On the back of a prosthetic hand, a slot in the shell lets a cable and a folded rubber strip pass toward the forearm. Design the lid over that slot.

X runs to the fingertips, Y across, Z out of the back of the hand. The slot ends at x = 31.1 and is 21.2 mm wide, centred on y = 0. The shell's crowned skin lies near z = 22 to 24.5 along the centreline. The strip is 20 mm wide and 1 mm thick; its folds rise to z = 24.3 and end at x = 21.7. From there to x = 30.7 it lies flat, on two ledges that run from x = 23 to 29 and whose tops are at z = 21.3. Your part must hold that end down and locate it by its two 4 mm holes at x = 26, y = ±6. Screws can come up through the 3 mm ledges at the same two places.

When the hand lifts 40°, the lid passes under a hood and between the hood's two posts, which stand 28.8 mm apart, so stay below z = 30 and narrower than that gap. It sees sweat and knocks. We need 100 a year, painted to match the hand.

The lid must bridge the slot, clear the folds and clamp the strip's end. At 100 a year a resin print needs no tooling, and its underside can copy the shell's crowned skin, with 0.1 mm allowed for the fit.

- It runs from x = 7 to 37 and is 27.5 to 28.2 mm wide between its rounded corners, so it laps about 3 mm or more over each side of the slot. Its widest part passes the hood's posts, which leaves only 0.3 mm at each side. That is too little, as the posts stand on a strapped cuff and only the wearer's wrist guides the lid between them: as drawn it can rub or catch. Its sides must come in to 25.8 mm all along, which leaves 1.5 mm at each post and still laps the slot by 2.3 mm; whether that is enough has to be tried on the wearer.
- The top is at z = 27, crowned to 55 mm radius. That leaves 3 mm under the hood's limit.
- The tunnel's roof is at z = 24.7, 0.4 mm over the folds, with 2.3 mm of wall above it on the centreline.
- Ahead of x = 23 a block comes down to z = 22.1. The space over the ledge is 0.8 mm, so the 1 mm strip is pinched by 0.2 mm.
- Two 4 mm pegs fill the strip's holes and take its pull. Each has a 1.9 mm pilot for a 2.2 mm tapping screw from below, so no screw shows outside.

CAD program (CadQuery, mm):

```python
"""Wrist cover."""

import math
import cadquery as cq

SIDES = (1, -1)
FAR = 200  # a cut that goes right through
TAPPING_LENGTH = 6.5
TAPPING_PILOT = 1.9
PARTING = -4
HAND = [(8, -26.6, 33.3, -26, 24.5, (2.5, 3), PARTING), (20, -29, 33.8, -26, 26, (2.5, 3), PARTING),
        (36, -33.5, 34.4, -26.5, 27.5, (2.6, 3.4), PARTING), (55, -38, 37, -23.5, 27.5, (2.9, 5), PARTING),
        (72, -43, 41, -23.5, 25.5, (3.4, 6), PARTING), (86, -47, 43, -23.5, 22.5, (4.2, 6), PARTING),
        (102, -50.5, 43.5, -23.5, 19, (5, 6), PARTING), (122, -52.5, 43.5, -23.5, 15.5, (6, 6), PARTING)]
FOREARM = cq.Location((3, -0.7, 3), (0, 0, 1), 4)
BRIDGE_FRONT = 30.7
BRIDGE_HALF = 10
BRIDGE_FLOOR = 21.3
BRIDGE_THICK = 1
TUNNEL_HALF, TUNNEL_TOP, LEDGE_X, LEDGE_THICK = BRIDGE_HALF + 0.6, 24.7, (23, 29), 3
PEG_D = 4
POST_Y = 6
FRONT_POST_X = 26
WRIST_COVER = [(7, -14.3), (37, -13.5), (37, 13.5), (7, 14.3)]
WRIST_COVER_BACK_R, WRIST_COVER_FRONT_R = 8, 9
WRIST_COVER_TOP, WRIST_COVER_CROWN = 27, 55


def running(lengths):
    """The running total of lengths, from 0."""
    totals = [0]
    for length in lengths:
        totals.append(totals[-1] + length)
    return totals


def passed(totals, s):
    """How many of the rising totals lie at or before s."""
    return sum(total <= s for total in totals)


def section(x, y0, y1, z1, power, mid):
    """The outline across X at x, above mid. power: 2 an ellipse, 6 nearly square."""
    y, half, high = (y0 + y1) / 2, (y1 - y0) / 2, z1 - mid
    turns = [k * math.pi / 400 for k in range(401)]
    rise = [math.sin(t) ** (2 / power) if 0 < k < 400 else 0 for k, t in enumerate(turns)]
    across = [math.copysign(abs(math.cos(t)) ** (2 / power), math.cos(t)) for t in turns]
    fine = [cq.Vector(x, y + half * a, mid + high * r) for a, r in zip(across, rise)]
    run = running((b - a).Length for a, b in zip(fine, fine[1:]))
    spots = [(passed(run, s) - 1, s) for s in (run[-1] * k / 12 for k in range(1, 12))]
    points = [fine[i] + (fine[i + 1] - fine[i]) * ((s - run[i]) / (run[i + 1] - run[i])) for i, s in spots]
    ways = [cq.Vector(0, 0, s * run[-1] / 12) for s in SIDES]
    arch = cq.Edge.makeSpline([fine[0], *points, fine[-1]], tangents=ways,
                              parameters=[float(k) for k in range(13)], scale=False)
    base = cq.Edge.makeLine(cq.Vector(x, y0, mid), cq.Vector(x, y1, mid))
    return cq.Wire.assembleEdges([arch, base])


def even(rows, count=20):
    """Rows at even steps, on curves that pass through the given ones and never overshoot them."""
    flat = [(*r[:5], *r[5], r[6]) for r in rows]
    pairs = list(zip(flat, flat[1:]))
    steps = [math.hypot(b[0] - a[0], max(abs(v - u) for u, v in zip(a[1:5], b[1:5]))) for a, b in pairs]
    rates = [[(v - u) / h for u, v in zip(a, b)] for (a, b), h in zip(pairs, steps)]
    inner = [[2 * p * q / (p + q) if p * q > 0 else 0 for p, q in zip(a, b)] for a, b in zip(rates, rates[1:])]
    slopes, starts, out = [rates[0], *inner, rates[-1]], running(steps), []
    for s in (i * starts[-1] / (count - 1) for i in range(count)):
        k = min(passed(starts, s), len(steps)) - 1
        t, h = (s - starts[k]) / steps[k], steps[k]
        r = [(1 - t) ** 2 * ((1 + 2 * t) * a + t * h * p) + t * t * ((3 - 2 * t) * b + (t - 1) * h * q)
             for a, b, p, q in zip(*pairs[k], slopes[k], slopes[k + 1])]
        out.append((*r[:5], (r[5], r[6]), r[7]))
    return out


def body(rows):
    """A smooth solid along X through rows, above the widest line."""
    return cq.Solid.makeLoft([section(x, y0, y1, z1, n[0], mid) for x, y0, y1, z0, z1, n, mid in even(rows)])


def block(x0, x1, half, z0, z1):
    return cq.Workplane(origin=(x0, 0, z0)).box(x1 - x0, 2 * half, z1 - z0, centered=(False, True, False))


crown = (
    cq.Workplane("YZ", origin=(0, 0, WRIST_COVER_TOP - WRIST_COVER_CROWN))
    .circle(WRIST_COVER_CROWN)
    .extrude(FAR / 2, both=True)
)
hand = body(HAND).moved(cq.Location((0, 0, 0.1)) * FOREARM.inverse)
posts = (
    cq.Workplane(origin=(FRONT_POST_X, 0, BRIDGE_FLOOR))
    .pushPoints([(0, s * POST_Y) for s in SIDES])
)

cover = (
    cq.Workplane(origin=(0, 0, BRIDGE_FLOOR - 1.5))
    .polyline(WRIST_COVER)
    .close()
    .extrude(FAR)
    .edges("|Z and <X")
    .fillet(WRIST_COVER_BACK_R)
    .edges("|Z and >X")
    .fillet(WRIST_COVER_FRONT_R)
    .intersect(crown)
    .faces(">Z")
    .edges()
    .fillet(1.2)
    .cut(cq.Workplane(obj=hand))
    .cut(block(0, LEDGE_X[0], TUNNEL_HALF, 0, TUNNEL_TOP))
    .union(block(LEDGE_X[0], BRIDGE_FRONT, BRIDGE_HALF, BRIDGE_FLOOR + 0.8 * BRIDGE_THICK, TUNNEL_TOP))  # it pinches the bridge's end
    .union(posts.circle(PEG_D / 2).extrude(BRIDGE_THICK))
    .cut(posts.circle(TAPPING_PILOT / 2).extrude(TAPPING_LENGTH - LEDGE_THICK + 0.7, combine=False))
)

result = cover
```
